Drivers drop this hook over a tie-down chain wherever they need it, and it must hold that link without sliding along. It fits two chains, with wire of 8.7 mm and 10 mm. One link goes in edgewise; the next lies crosswise and has to be blocked.

At its other end the hook hangs for good on a closed link of 13 mm round bar, 18 mm wide inside, with a weld ridge 14.5 mm across. The link is closed through the hook's eye and must swing freely in it.

Working pull is 24 kN, proof 48 kN, and it must not break below 72 kN. Both faces need a place for markings. The hook gets thrown onto steel decks, in all weathers. We use two per product, so 100,000 a year.

The slot is 13 mm wide: 3 mm over the thicker wire, yet too narrow for a crosswise link, which is at least 2 × 8.7 = 17.4 mm across. Its round bottom lies in line with the pull from the eye, so load seats the chain and no latch is needed.

That pull bends the back of the hook. Behind the slot the section is about 29 mm deep and 19 mm thick, and its middle lies 21 mm off the load: 504 N·m, or some 230 MPa as a plain rectangle. Rounded corners and the tight inner curve may double that. So the hook is drop forged in 42CrMo4, quenched and tempered to 38 HRC, with 8 degrees of draft and the deepest metal where it bends most.

The eye's hole is 20 mm, flared to both faces so that the link can tilt. Its rim is 13 mm thick, to fit the link's 18 mm. A panel 1 mm deep in each face takes the markings.

The model, in CadQuery:

```python
"""Grab hook. Origin in the eye, the slot along X."""

import cadquery as cq
from math import cos, radians, sin, tan

HOOK_DRAFT = 8
THROAT, THROAT_AT = 13, 43
FLARE, FLARE_R = [(10.8, 5), (20.5, 9.5)], 5  # radius and height of the mouth of the eye
HOOK_EYE_R, HOOK_HOLE, HOOK_EYE_T, HOOK_T = 20.5, 20, 13, 19
HOOK_EYE_ARC = [(0, 90), (3, 78), (6, 66), (9, 54), (12, 42), (15, 30)]  # x at the slot, angle on the eye's rim
SHANK = [(19, 21, 6.5, 13.5), (24, 26, 4.5, 15), (30, 31, 4.5, 17), (37, 36, 5, 18.5)]  # x at the slot, x and y at the back, thickness
BOWL = [33, 35, 36, 36.5, 36, 34, 31.5, 29, 27, 25]  # outer radius about the throat, at even steps of a half turn
POINT_L, POINT_W = 33, 9
PANEL = [(19.5, -38), (23, 10), (23.5, 55)]  # radius and angle along the panel sunk in both faces
PANEL_W, PANEL_DEPTH, PANEL_DRAFT = 11, 1, 45


def polar(radius, angle):
    return cq.Vector(radius * cos(radians(angle)), radius * sin(radians(angle)))


def forged_profile(length, thickness):
    """Drafted flanks, well-rounded corners, the parting along X."""
    side, top = length / 2, thickness / 2
    flat = side - top * tan(radians(HOOK_DRAFT))
    return (
        cq.Sketch()
        .polygon([(-side, 0), (-flat, -top), (flat, -top), (side, 0), (flat, top), (-flat, top), (-side, 0)])
        .vertices("<Y or >Y")
        .fillet(0.4 * thickness)
        .reset()
    )


def hook_section(inner, outer, thickness):
    """The forged section between two points of the parting."""
    across = outer - inner
    plane = cq.Plane((inner + outer) * 0.5, across, across.cross(cq.Vector(0, 0, 1)))
    return forged_profile(across.Length, thickness).moved(plane.location).val().Wires()[0]


def round_end(middle, length, thickness):
    """Half a turn of the forged section about its middle, on the -X side."""
    half = (
        forged_profile(length, thickness)
        .push([(-length / 2, 0)])
        .rect(length, 2 * thickness, mode="s")
        .reset()
    )
    return cq.Workplane("YZ", origin=middle.toTuple()).placeSketch(half).revolve(180, (0, 0, 0), (0, 1, 0))


throat = cq.Vector(THROAT_AT, -HOOK_EYE_R - THROAT / 2)
point = throat - cq.Vector(POINT_L, (THROAT + POINT_W) / 2)
angles = [90 - 180 * k / (len(BOWL) - 1) for k in range(len(BOWL))]
eye = [hook_section(cq.Vector(inner, -HOOK_EYE_R), polar(HOOK_EYE_R, a), HOOK_EYE_T) for inner, a in HOOK_EYE_ARC]
shank = [hook_section(cq.Vector(inner, -HOOK_EYE_R), cq.Vector(x, y), thickness) for inner, x, y, thickness in SHANK]
bowl = [hook_section(throat + polar(THROAT / 2, a), throat + polar(radius, a), HOOK_T) for radius, a in zip(BOWL, angles)]
tip = hook_section(point + cq.Vector(0, POINT_W / 2), point - cq.Vector(0, POINT_W / 2), POINT_W)

start, middle, end = [throat + polar(*p) for p in PANEL]
panel = (
    cq.Workplane("XY", origin=(0, 0, -HOOK_T / 2 - PANEL_DEPTH))
    .moveTo(start.x, start.y)
    .threePointArc((middle.x, middle.y), (end.x, end.y))
    .offset2D(PANEL_W / 2 + PANEL_DEPTH)
    .extrude(2 * PANEL_DEPTH, taper=PANEL_DRAFT)
)

# the eye's hole, flared to both faces
mouth = (
    cq.Sketch()
    .polygon([(0, 0), (HOOK_HOLE / 2, 0), *FLARE, (0, HOOK_T), (0, 0)])
    .vertices(">>Y[1]")
    .fillet(FLARE_R)
    .reset()
)
bell = (
    cq.Workplane("XZ")
    .placeSketch(mouth)
    .revolve(360, (0, 0, 0), (0, 1, 0))
    .mirror("XY", union=True)
)

result = (
    cq.Workplane(obj=cq.Solid.makeLoft([*eye, *shank, *bowl]))
    .union(cq.Workplane(obj=cq.Solid.makeLoft([bowl[-1], tip])))
    .union(round_end(cq.Vector(0, 0, 0), 2 * HOOK_EYE_R, HOOK_EYE_T))
    .union(round_end(point, POINT_W, POINT_W))
    .cut(bell)
    .cut(panel)
    .cut(panel.mirror("XY"))
)
```
